The user twists this grip to spread a washer's jet, and pushes or pulls it to slide the nozzle. 50,000 a year.

It turns on a brass sleeve; distances run forward from the sleeve's rear end. Behind that end is a holder, 19.5 mm in diameter and 15 mm long, from which the sleeve slides up to 6 mm forward. The sleeve is 20 mm in diameter to 12 mm, then has a rubber ring standing to 20.8 mm at 13 mm, and is 19.4 mm from 15.5 to its end at 42 mm. A screw head, 5.5 mm in diameter and 3 mm high, stands on it at 6 mm. It is fitted last and must limit the twist to 55° and hold the grip lengthwise.

Two spring blades, 9 mm wide, reach to 66 mm. They face each other across the axis, the middle of each 90° round from the screw. At 63 mm their outer faces are 3.15 mm from the axis. The twist must press them in to about 1.5 mm, which takes 7 N each. Their tips need protection from knocks. Wet hands, detergent, sun.

Grip, cams, stops and guard can all be one PP moulding, which stands up to water and detergent. Plain PP turns brittle in the sun, so the grade must be UV-stabilised.

The bore is 20.5 mm at the sleeve's rear and tapers slightly forward. It clears the sleeve but squeezes the rubber ring by about 0.3 mm a side, and that drag holds the setting. A window, about 16 × 6 mm, lies over the screw head: its ends stop the twist at 55°, and its sides hold the grip lengthwise. A slide in the mould forms it.

At 63 mm a 2 mm web has a 13 mm opening that passes the blades. Two rounded fingers reach in to 3.3 mm from the axis. At rest they face the middle of the blades and just clear them. Twisted 55°, they bear near the blades' edges and press them in. Bending in a finger is at most 7 N × 2.2 mm / 1.33 mm³ = 12 MPa.

The front flares to 38 mm and ends at 68 mm, 2 mm past the blades' tips. The flare also gives the hand something to push and pull.

The model, in FreeCAD:

```python
"""Nozzle grip."""

from math import cos, radians, sin, sqrt, tan
import FreeCAD as App
import Part
from FreeCAD import Vector

SLEEVE_LENGTH = 42
STOP_Z = 6
STOP_HEAD_D = 5.5
TWIST, CAM_Z, CAM_T, CAM_CIRCLE, CAM_R, CAM_BORE = 55, SLEEVE_LENGTH + 21, 2, 4.3, 1, 13  # two cams in the grip close the blades' tips from 4.6 to 0.5
GRIP_SKIRT, GRIP_BORE, GRIP_R, GRIP_DRAFT, NOZZLE_GRIP_LENGTH, NOZZLE_GUARD_R = 5, 20.5, 12.5, 0.0092, 68, 19
WINDOW_HALF = sqrt(GRIP_R**2 - STOP_HEAD_D**2 / 4) * sin(radians(TWIST / 2)) + STOP_HEAD_D / 2 * cos(radians(TWIST / 2)) + 0.05


def revolved(profile):
    """A solid about z from (r, z) points."""
    points = [Vector(r, 0, z) for r, z in profile]
    face = Part.Face(Part.makePolygon(points + points[:1]))
    return face.revolve(Vector(0, 0, 0), Vector(0, 0, 1), 360)


def grip_room():
    """The inside of the nozzle grip, behind its cams."""
    r0, r1 = GRIP_BORE / 2 + GRIP_DRAFT * GRIP_SKIRT, GRIP_BORE / 2 - GRIP_DRAFT * CAM_Z
    return Part.makeCone(r0, r1, CAM_Z + GRIP_SKIRT, Vector(0, 0, -GRIP_SKIRT))


def rounded_outline(x, half_y, half_z, radius):
    """A rounded rectangle across x, centred at the stop screw's height."""
    arcs = []
    for i, (sy, sz) in enumerate([(1, 1), (-1, 1), (-1, -1), (1, -1)]):
        cy, cz = sy * (half_y - radius), STOP_Z + sz * (half_z - radius)
        angles = [radians(90 * i + a) for a in (0, 45, 90)]
        arcs.append([Vector(x, cy + radius * cos(a), cz + radius * sin(a)) for a in angles])
    edges = []
    for i, arc in enumerate(arcs):
        edges.append(Part.Arc(*arc).toShape())
        edges.append(Part.LineSegment(arc[2], arcs[(i + 1) % 4][0]).toShape())
    return Part.Wire(edges)


def grip_window():
    """The window for the stop screw's head, along +x."""
    high, reach = STOP_HEAD_D / 2 + 0.2, GRIP_R + 20
    half_y, half_z = WINDOW_HALF + 0.22, high + 0.22
    inset = (reach - 5) * tan(radians(0.55))
    outer = rounded_outline(reach, half_y, half_z, 1)
    inner = rounded_outline(5, half_y - inset, half_z - inset, 1 - inset)
    return Part.makeLoft([outer, inner], True, True)


end, web = NOZZLE_GRIP_LENGTH, CAM_Z + CAM_T
neck = CAM_Z - 2

body = revolved([
    (0, -GRIP_SKIRT),
    (GRIP_R - 0.1, -GRIP_SKIRT),
    (GRIP_R + 0.5, neck),
    (NOZZLE_GUARD_R, end - 2.5),
    (NOZZLE_GUARD_R - 0.1, end),
    (NOZZLE_GUARD_R - 3, end),
    (GRIP_R - 1, web),
    (0, web),
])
# round the neck, where the grip flares out to the guard
neck_edges = [e for e in body.Edges
              if e.BoundBox.ZLength < 0.1 and abs(e.CenterOfMass.z - neck) < 0.5]
body = body.makeFillet(4, neck_edges)

# the bore through the web, less its two cams
p1 = Vector(CAM_CIRCLE + 4, CAM_R, CAM_Z)
p2 = Vector(CAM_CIRCLE, CAM_R, CAM_Z)
p3 = Vector(CAM_CIRCLE - CAM_R, 0, CAM_Z)
p4 = Vector(CAM_CIRCLE, -CAM_R, CAM_Z)
p5 = Vector(CAM_CIRCLE + 4, -CAM_R, CAM_Z)
outline = Part.Wire([
    Part.LineSegment(p1, p2).toShape(),
    Part.Arc(p2, p3, p4).toShape(),
    Part.LineSegment(p4, p5).toShape(),
    Part.LineSegment(p5, p1).toShape(),
])
cam = Part.Face(outline).extrude(Vector(0, 0, CAM_T))
bore = Part.makeCylinder(CAM_BORE / 2, CAM_T, Vector(0, 0, CAM_Z))
for angle in (90 - TWIST / 2, 270 - TWIST / 2):
    bore = bore.cut(cam.rotated(Vector(0, 0, 0), Vector(0, 0, 1), angle))

result = body.cut(grip_room()).cut(grip_window()).cut(bore).removeSplitter()
Part.show(result)
```
